Job: support the rear ends of a folding chair's seat slats and hold the two side members of the seat apart.

- The side members' inner faces are 331.8 mm apart. Their mortises lie flat: 20 mm front to back, 8 mm high, 15 mm deep, centred 20.5 mm below the seat surface.
- The slats are 12 mm thick and flush with the seat surface. They come from the front and end 3 mm ahead of the mortises' centre.
- Slat lengths vary a little, and must not decide how far apart the seat's cross members stand.
- A sitter well back on the seat puts 1,000 N on the part, spread along it.
- Heated rooms with seasonal humidity.
- Yearly need: 12,000.

The slats need a ledge, not a socket, so that their length stays free. A rebate 13.5 mm wide and 4 mm deep along the top front edge gives each slat 12 mm of bearing and 1.5 mm of room behind its end.

The rail is 30 mm wide and 25 mm high. The load bends it with 1,000 × 332 / 8 = 41 Nm; at the rebated section that is about 17 MPa, well within maple's strength.

The tenons lie flat, as the mortises do: 19.9 mm wide, 7.9 mm high, 14 mm long. They stay 4.5 mm below the ledge, so the rebate runs the full length in one straight cut. The blank is a moulded strip with 2 mm rounded edges, sawn, tenoned and then rebated.

CAD program (CadQuery, mm):

```python
"""Seat rear rail: X points to the front, Y up and Z along the rail.

The origin is midway between the side members, level with the mortises' centre, 20.5 mm below the seat surface.
"""

import cadquery as cq

WIDTH, THICK = 415, 20  # over the chair's uprights, which stand outside the seat; thickness of an upright and of a side member
EDGE_R = 2
TENON_T = 8
TENON_L = 14
GLUE_GAP = 0.1
WASHER_T = 1.6
REAR_RAIL_W, REAR_RAIL_H, REBATE_W, REBATE_DEPTH = 30, 25, 13.5, 4
SEAT_TENON_W = 20
SPAN = WIDTH - 2 * THICK
SEAT_SPAN = SPAN - 2 * (WASHER_T + THICK)


def tenon(width):
    """The section of a round-edged tenon for a mortise this long."""
    return cq.Workplane("XY").slot2D(width - GLUE_GAP, TENON_T - GLUE_GAP)


# rebate for the slats' ends
rebate = (
    cq.Workplane("XY")
    .box(REBATE_W, REBATE_DEPTH, SEAT_SPAN, centered=(False, False, True))
    .translate((REAR_RAIL_W / 2 - REBATE_W, REAR_RAIL_H / 2 - REBATE_DEPTH, 0))
)

rail = (
    cq.Workplane("XY")
    .box(REAR_RAIL_W, REAR_RAIL_H, SEAT_SPAN)
    .edges("|Z")
    .fillet(EDGE_R)
    .cut(rebate)
    .union(tenon(SEAT_TENON_W).extrude(SEAT_SPAN / 2 + TENON_L, both=True))
)

result = rail
```
